Design a robot's forearm, 300 a year. Origin: wrist centre; x runs back along the arm, y along the wrist's bending axis. At x = 762 it joins a Ø222 flange with a Ø150 recess, twelve M8 threads on Ø196 and a Ø8 pin. The wrist reducer seats at y = 60: Ø150 pilot, Ø181 flange, twelve M8 on Ø166, body to y = 86. Its shaft continues to y = 122 through a Ø70 seal and a Ø65 bearing. A 110 mm square motor at x = 224 hangs from a sliding plate at y = 107, reaches back to y = -118 and drives that shaft by a belt centred at y = 133. The wrist swings 120° each way; its Ø148 head begins 106 mm from the origin. A 22 mm cable bundle runs inside. Bending reaches 4000 N m at the root, amid oily dust.

Weight this far out loads every joint behind it, so I choose aluminium A356. A cored sand casting gives tube, motor room and belt room in one piece.

The tube has a Ø108 bore and is Ø126 at its narrowest, near the root. There 4000 N m / 90,400 mm³ = 44 MPa. Four 11 mm ribs spread the load into the wide root flange.

Toward the wrist the tube opens into a body. One cheek carries the reducer, so the other side stays free for the wrist. The motor hangs through a 124 x 116 mm opening in the 12 mm floor of the belt room, which leaves room to tension the belt.

Both rooms are open at flat faces, y = -82 and y = 128, for covers; the motor's tail stands out under one. The wrist's head would hit the body and the cheek at the ends of its swing, so two scoops of 78 mm radius clear its 74 mm.

CAD program (CadQuery, mm):

```python
"""Forearm."""

import math
import cadquery as cq

FOREARM = 1130
DRAFT, STOCK = 1.2, 3  # of the sand castings
LEAD_IN = 0.5
CORD_LEAD = 1.2
CORD_SLOPE = 30
END_FLOAT = 0.5  # of an input shaft between its bearings' shoulders
BARREL_FRONT = -142
SPACER_L = 156
JOINT_D, JOINT_T, JOINT_GRIP, JOINT_PCD, JOINT_N = 222, 24, 14, 196, 12
SPIGOT_D, SPIGOT_L, SPIGOT_PLAY = 150, 4, 0.1
JOINT_DOWEL, JOINT_DOWEL_AT = 8, 30  # its diameter and its angle
TUBE = [(738, 63), (565, 65.5), (380, 67), (335, 69), (290, 74)]  # x, radius
TUBE_BORE_R = 54
RIB_T, RIB_R, RIB_END = 11, 100, 585
BODY_R, BODY_END_X, BODY_FRONT, BODY_NEAR, BODY_FAR, BODY_WALL = 90, 226, 101, -82, 128, 12
CHEEK5_R, CHEEK5_BOSS_R, CHEEK5_FACE = 97, 94, 66
BELT_FLOOR, BELT_FLOOR_T, BELT_RIM = 107, 12, 11
J5_LIMIT, SCOOP_R = 120, 78  # the body is scooped for the wrist's swing
MOTOR_WAY, LEAD_HOLE_X, LEAD_HOLE_D = (124, 116), 134, 42
FOREARM_CLIP, FOREARM_CLIP_PAD, FOREARM_CLIP_GRIP = (400, 45), 30, 21.5  # its screw; the width of its flat in the bore, and the wall there
HUMP_SCREWS = [(113, 82), (113, -82), (304, 0)]
J5_GREASE_Y, J5_GREASE_ANGLES = 85, (90, 210)  # in the cheek's rim
J5_RELIEF = 3  # behind J5's reducer, where the grease enters
SLIDE_T = 10
SLIDE_SCREWS = [(-18, 67), (-18, -67), (55, 67), (55, -67)]
JACK_FLAT = 7  # the flat under the jack screw's head runs on so far past it
DISC_FAR = 22
RECESS = 4  # a carrier's pilot goes so far into its link
R4_SEAT = 70  # hollow cycloidal reducer, size 50C, 32.54 to 1, 490 N m
R5_PILOT, R5_LENGTH, R5_SEAT = 150, 68, 42  # hollow cycloidal reducer, size 27C, 36.57 to 1, 265 N m
R5_CASE_PCD, R5_CASE_N, R5_CASE_M = 166, 12, 8
DOWEL_HEAD = -1
BELT_CENTRES = 223.7
BEARING5 = (50, 65, 7)
SEAL55 = (55, 70, 8)
CLIP_LEG = (9, 16)
FOREARM_BUNDLE = 22
PITCH = {5: 0.8, 8: 1.25}
CLEARANCE = {6: 6.6}
COUNTERSINK = {6: 13.44}  # ISO 10642: diameter


def facing(origin, normal, x=(1, 0, 0)):
    return cq.Plane(origin, x, normal)


def flipped(plane):
    return facing(plane.origin, -plane.zDir, plane.xDir)


def shifted(plane, distance):
    """The plane, moved along its normal."""
    return facing(plane.origin + plane.zDir * distance, plane.zDir, plane.xDir)


def side(y):
    """The plane at y, with x and z as its two directions."""
    return facing((0, y, 0), (0, -1, 0))


J5 = facing((0, DISC_FAR - RECESS, 0), (0, -1, 0))
SEAT5 = facing((BELT_CENTRES, BELT_FLOOR, 0), (0, 1, 0), (-1, 0, 0))
JOINT = facing((FOREARM + BARREL_FRONT - R4_SEAT - SPACER_L, 0, 0), (1, 0, 0), (0, 1, 0))  # the forearm's root
XY, YZ = cq.Plane.XY(), cq.Plane.YZ()


def polar(r, angle, about=(0, 0)):
    return about[0] + r * math.cos(math.radians(angle)), about[1] + r * math.sin(math.radians(angle))


def ring(pcd, n):
    """n evenly spaced spots."""
    return [polar(pcd / 2, 360 * (k + 0.5) / n) for k in range(n)]


def grid(w, h, about=(0, 0)):
    return [(about[0] + u * w / 2, about[1] + v * h / 2) for u, v in ((1, 1), (-1, 1), (-1, -1), (1, -1))]


def oblong(w, h, r, about=(0, 0)):
    return [(x, y, r) for x, y in grid(w - 2 * r, h - 2 * r, about)]


def corners(points):
    """The corner circles of a polygon (x, y) or (x, y, radius), taken either way round; a hollow corner's radius is negative."""
    area = sum(a[0] * b[1] - a[1] * b[0] for a, b in zip(points, points[1:] + points[:1]))
    if area < 0:
        points = points[::-1]
    circles = []
    for before, point, after in zip(points[-1:] + points, points, points[1:] + points[:1]):
        here, r = cq.Vector(*point[:2]), point[2] if len(point) > 2 else 0
        a, b = (cq.Vector(*before[:2]) - here).normalized(), (cq.Vector(*after[:2]) - here).normalized()
        turn = a.cross(b).z
        centre = here + (a + b) * (r / abs(turn) if r else 0)
        circles.append((centre.x, centre.y, -r if turn > 0 else r))
    return circles


def outline(work, circles, grow=0):
    """Draws a band that is wrapped anticlockwise round circles (x, y, radius)."""
    circles = [(x, y, r + grow) for x, y, r in circles]
    normals = [math.degrees(math.atan2(b[1] - a[1], b[0] - a[0]) - math.acos(max(-1, min(1, round((a[2] - b[2]) / math.dist(a[:2], b[:2]), 9)))))
               for a, b in zip(circles, circles[1:] + circles[:1])]
    work = work.moveTo(*polar(circles[0][2], normals[-1], circles[0][:2]))
    for k, (x, y, r) in enumerate(circles):
        arrive, leave, following = normals[k - 1], normals[k], circles[(k + 1) % len(circles)]
        sweep_angle = (leave - arrive) % 360 if r > 0 else -((arrive - leave) % 360)
        if r:
            work = work.threePointArc(polar(r, arrive + sweep_angle / 2, (x, y)), polar(r, arrive + sweep_angle, (x, y)))
        start, end = polar(r, leave, (x, y)), polar(following[2], leave, following[:2])
        if math.dist(start, end) > 1e-5:
            work = work.lineTo(*end)
    return work.close()


def turned(plane, profile):
    """A body of revolution about the plane's normal; the profile's corners are (radius, height) or (radius, height, fillet)."""
    work = cq.Workplane(facing(plane.origin, -plane.yDir, plane.xDir))
    return outline(work, corners(profile)).revolve(360, (0, 0, 0), (0, 1, 0))


def prism(plane, circles, low, high, grow=0):
    return outline(cq.Workplane(shifted(plane, low)), circles, grow).extrude(high - low)


def disc(plane, d, low, high):
    return cq.Workplane(shifted(plane, low)).circle(d / 2).extrude(high - low)


def gable(origin, normal, pull, half=260):
    """What lies beyond a face that stands along the pull and is drafted both ways from the parting."""
    fall = half * math.tan(math.radians(DRAFT))
    plane = facing(origin, cq.Vector(*pull).cross(cq.Vector(*normal)), pull)
    return cq.Workplane(plane).polyline([(-half, -fall), (0, 0), (half, -fall), (half, 60), (-half, 60)]).close().extrude(half, both=True)


def seat(plane, *steps, lead=LEAD_IN, slope=45, above=10):
    """A stepped bore into the face whose normal is the plane's: (diameter, depth) for each step, with a lead-in at its mouth."""
    r, top = steps[0][0] / 2, None
    profile = [(0, above), (r + lead, above), (r + lead, 0), (r, -lead / math.tan(math.radians(slope)))]
    for d, depth in steps:
        profile += [(d / 2, -top), (d / 2, -depth)] if top else [(d / 2, -depth)]
        top = depth
    return turned(plane, profile + [(0, -top)])


def cutters(face, spots, profile):
    """The room that a pattern of holes takes."""
    return cq.Compound.makeCompound([turned(facing(face.toWorldCoords(spot), face.zDir, face.xDir), profile).val() for spot in spots])


def tapped(face, spots, m, depth, through=False):
    profile = [(0, 0.5), (m / 2, 0.5)]
    if through:
        profile += [(m / 2, -depth - 0.5), (0, -depth - 0.5)]
    else:
        r, drilled = (m - PITCH[m]) / 2, depth + 2 * PITCH[m]
        profile += [(m / 2, -depth), (r, -depth), (r, -drilled), (0, -drilled - 0.6 * r)]
    return cutters(face, spots, profile)


def clear(face, spots, d, depth, above=0, spot=0):
    """above: how high the metal stands over the head's seat; it is spot-faced or counterbored."""
    profile = [(0, above), (spot / 2, above), (spot / 2, 0), (d / 2, 0)] if above else [(0, 0.5), (d / 2, 0.5)]
    return cutters(face, spots, profile + [(d / 2, -depth - 0.5), (0, -depth - 0.5)])


def countersunk(face, spots, m, depth):
    r, head = CLEARANCE[m] / 2, COUNTERSINK[m] / 2
    return cutters(face, spots, [(0, 0.5), (head + 0.5, 0.5), (r, r - head), (r, -depth - 0.5), (0, -depth - 0.5)])


def reamed(face, spots, d, depth):
    r, drilled = d / 2, depth + 1
    return cutters(face, spots, [(0, 0.5), (r, 0.5), (r, -drilled), (0, -drilled - 0.6 * r)])


def grease_hole(angle):
    """For a plug M10 x 1."""
    x, z = polar(1, angle)
    face = facing((CHEEK5_R * x, J5_GREASE_Y, CHEEK5_R * z), (x, 0, z), (0, 1, 0))
    return tapped(face, [(0, 0)], 10, CHEEK5_R - R5_PILOT / 2 + 1, through=True)


def clip_hole(d):
    """Where the screw of a clip for a bundle d lies, in the clip's frame."""
    return d / 2 + CLIP_LEG[0], 0


BELT_SIDE = [(0, 0, CHEEK5_R), (BODY_END_X, 0, BODY_R)]
BODY_SIDE = [(BODY_END_X, 0, BODY_R), (BODY_FRONT + 10, BODY_R - 10, 10), (BODY_FRONT + 10, 10 - BODY_R, 10)]
BELT_COVER_SCREWS = [polar(CHEEK5_R - BELT_RIM / 2, a) for a in (100, 180, 260)] + [polar(BODY_R - BELT_RIM / 2, a, (BODY_END_X, 0)) for a in (-88, -25, 25, 88)] + [
    (BODY_END_X / 2, k * (CHEEK5_R + BODY_R - BELT_RIM) / 2) for k in (1, -1)]
BELT_FACE = flipped(side(BODY_FAR))
J5_SEAT = shifted(J5, -R5_SEAT)
J5_SEAL = shifted(J5, -R5_LENGTH - J5_RELIEF)
J5_BORES = ((SEAL55[1], SEAL55[2]), (BEARING5[1], SEAL55[2] + BEARING5[2] + 2 * END_FLOAT), (BEARING5[1] - 5, 22))
JACK_FACE = facing((BODY_END_X + BODY_R - 1.5, BELT_FLOOR + SLIDE_T / 2, 0), (1, 0, 0), (0, 1, 0))
LEAD_HOLE = facing((LEAD_HOLE_X, BELT_FLOOR, 0), (0, 1, 0))
FOREARM_CLIP_FACE = facing((*FOREARM_CLIP, clip_hole(FOREARM_BUNDLE)[0]), (0, -1, 0), (0, 0, -1))
FOREARM_HOLES = dict(
    root=clear(flipped(shifted(JOINT, -JOINT_GRIP)), ring(JOINT_PCD, JOINT_N), 10, JOINT_GRIP, JOINT_T - JOINT_GRIP + 2, 14.5),
    root_dowel=reamed(JOINT, [polar(JOINT_PCD / 2, -JOINT_DOWEL_AT)], JOINT_DOWEL, JOINT_DOWEL + DOWEL_HEAD),
    j5_case=tapped(J5_SEAT, ring(R5_CASE_PCD, R5_CASE_N), R5_CASE_M, 20),
    motor_cover=tapped(side(BODY_NEAR), HUMP_SCREWS, 5, 14),
    belt_cover=tapped(BELT_FACE, BELT_COVER_SCREWS, 5, 14),
    slide=tapped(SEAT5, SLIDE_SCREWS, 6, BELT_FLOOR_T, through=True),
    j5_grease=grease_hole(J5_GREASE_ANGLES[0]),
    j5_drain=grease_hole(J5_GREASE_ANGLES[1]),
    clip=countersunk(flipped(shifted(FOREARM_CLIP_FACE, -FOREARM_CLIP_GRIP)), [clip_hole(FOREARM_BUNDLE)], 6, FOREARM_CLIP_GRIP),
    jack=clear(JACK_FACE, [(0, 0)], CLEARANCE[6], BELT_RIM))


def side_block(circles, near, far):
    """A block whose outline is seen from the side; its flat sides are drafted from z = 0."""
    return (
        prism(side(0), circles, -far - 5, 5 - near)
        .cut(gable((100, near, 0), (0, -1, 0), (0, 0, 1)))
        .cut(gable((100, far, 0), (0, 1, 0), (0, 0, 1)))
    )


def forearm_outside():
    root, far = JOINT.origin.x, BODY_FAR + STOCK + 2
    body = side_block(BODY_SIDE, BODY_NEAR - STOCK - 2, BELT_FLOOR - 10).cut(gable((BODY_FRONT + 0.2, 0, 0), (-1, 0, 0), (0, 0, 1), 200))
    tube = turned(YZ, [(0, TUBE[-1][0] - 30), (TUBE[-1][1], TUBE[-1][0] - 30)] + [(r, x, 200) for x, r in TUBE[:0:-1]] + [
        (TUBE[0][1], TUBE[0][0] - 1.5, 6), (JOINT_D / 2, root - JOINT_T + 1, 2), (JOINT_D / 2, root + 20), (0, root + 20)])
    tube = tube.cut(gable((root + SPIGOT_L + STOCK + 2, 0, 0), (1, 0, 0), (0, 0, 1)))
    # only the curve where the tube enters the body's round end is a spline
    forearm = body.union(tube).edges().filter(lambda edge: edge.geomType() == "BSPLINE").fillet(10)
    forearm = forearm.union(side_block(BELT_SIDE, CHEEK5_FACE, far))
    for way in (1, -1):  # room for the wrist's head at each end of its swing
        x, z = polar(1, way * (180 - J5_LIMIT))
        scoop = disc(facing((0, 0, 0), (x, 0, z), (0, 1, 0)), 2 * SCOOP_R, 60, 260)
        forearm = forearm.cut(scoop.cut(disc(side(0), 2 * BODY_FRONT - 2, -200, 200)))
    forearm = forearm.union(side_block([(0, 0.01, CHEEK5_BOSS_R), (0, -0.01, CHEEK5_BOSS_R)], J5.origin.y + R5_SEAT - STOCK - 2, CHEEK5_FACE + 5))
    web = [(RIB_END, 50), (root - JOINT_T + 4, 50), (root - JOINT_T + 4, RIB_R), (RIB_END, TUBE[1][1] - 1.5)]
    section = [(40, -RIB_T / 2 - 1), (40, RIB_T / 2 + 1), (110, RIB_T / 2 - 1), (110, 1 - RIB_T / 2)]
    rib = prism(XY, corners(web), -RIB_T, RIB_T).intersect(prism(YZ, corners(section), 0, root))
    rib = rib.edges().sort(lambda edge: edge.Length())[-2:].fillet(3)
    for angle in (0, 90, 180, 270):
        forearm = forearm.union(rib.rotate((0, 0, 0), (1, 0, 0), angle))
    return forearm


def forearm_room():
    """The tube's bore and the rooms of the J5 motor, its belt and its reducer"""
    inside, under = BODY_R - BODY_WALL, BELT_FLOOR - BELT_FLOOR_T
    plan = [(BODY_END_X, 0, inside), (152, inside - 10, 10), (122, 14, 10), (122, -14, 10), (152, 10 - inside, 10)]
    x, z = HUMP_SCREWS[2]
    r, floor, hole = R5_PILOT / 2 - STOCK, STOCK - R5_LENGTH - J5_RELIEF, BEARING5[0] / 2 + 1
    return (
        prism(side(0), plan, -under, 10 - BODY_NEAR)
        .faces(">Y").edges().fillet(4)
        .cut(turned(facing((x, BODY_NEAR, z), (0, 1, 0)), [(0, -15), (8, -15), (8, 22, 5), (0, 22)]))
        .union(disc(YZ, 2 * TUBE_BORE_R, BODY_END_X + 20, JOINT.origin.x + 15))
        .cut(prism(FOREARM_CLIP_FACE, corners(grid(4 * TUBE_BORE_R, FOREARM_CLIP_PAD)), -10, 0))
        .union(prism(side(0), oblong(*MOTOR_WAY, 18, (BELT_CENTRES, 0)), -BELT_FLOOR - 5, 10 - under))
        .union(prism(side(0), BELT_SIDE, -BODY_FAR - 10, -BELT_FLOOR - STOCK, grow=-BELT_RIM - 2))
        .union(turned(J5, [(0, 10 - R5_SEAT), (r, 10 - R5_SEAT), (r, floor, 3), (hole, floor), (hole, -BELT_FLOOR), (0, -BELT_FLOOR)]))
    )


def make_forearm():
    r = (SPIGOT_D - SPIGOT_PLAY) / 2
    spigot = turned(JOINT, [(0, -1), (r, -1), (r, SPIGOT_L - LEAD_IN), (r - LEAD_IN, SPIGOT_L), (0, SPIGOT_L)])
    forearm = (
        forearm_outside()
        .cut(forearm_room())
        .cut(disc(JOINT, 300, 0, 20).cut(spigot))
        .cut(prism(side(BODY_NEAR), BODY_SIDE, 0, 20, grow=10))
        .cut(prism(BELT_FACE, BELT_SIDE, 0, 20, grow=10))
        .cut(prism(side(BELT_FLOOR), BELT_SIDE, -40, 0, grow=-BELT_RIM))
        .cut(disc(J5_SEAT, 2 * CHEEK5_R, 0, 10))
        .cut(seat(J5_SEAT, (R5_PILOT, R5_LENGTH + J5_RELIEF - R5_SEAT), lead=CORD_LEAD, slope=CORD_SLOPE))  # with the lead-in for its O-ring
        .cut(seat(J5_SEAL, *J5_BORES))
        .cut(seat(LEAD_HOLE, (LEAD_HOLE_D, BELT_FLOOR_T + 5), lead=1))
        .cut(prism(JACK_FACE, corners(grid(60, 60, (30 - JACK_FLAT, 0))), 0, 10))
    )
    for holes in FOREARM_HOLES.values():
        forearm = forearm.cut(holes)
    return forearm


result = make_forearm()
```
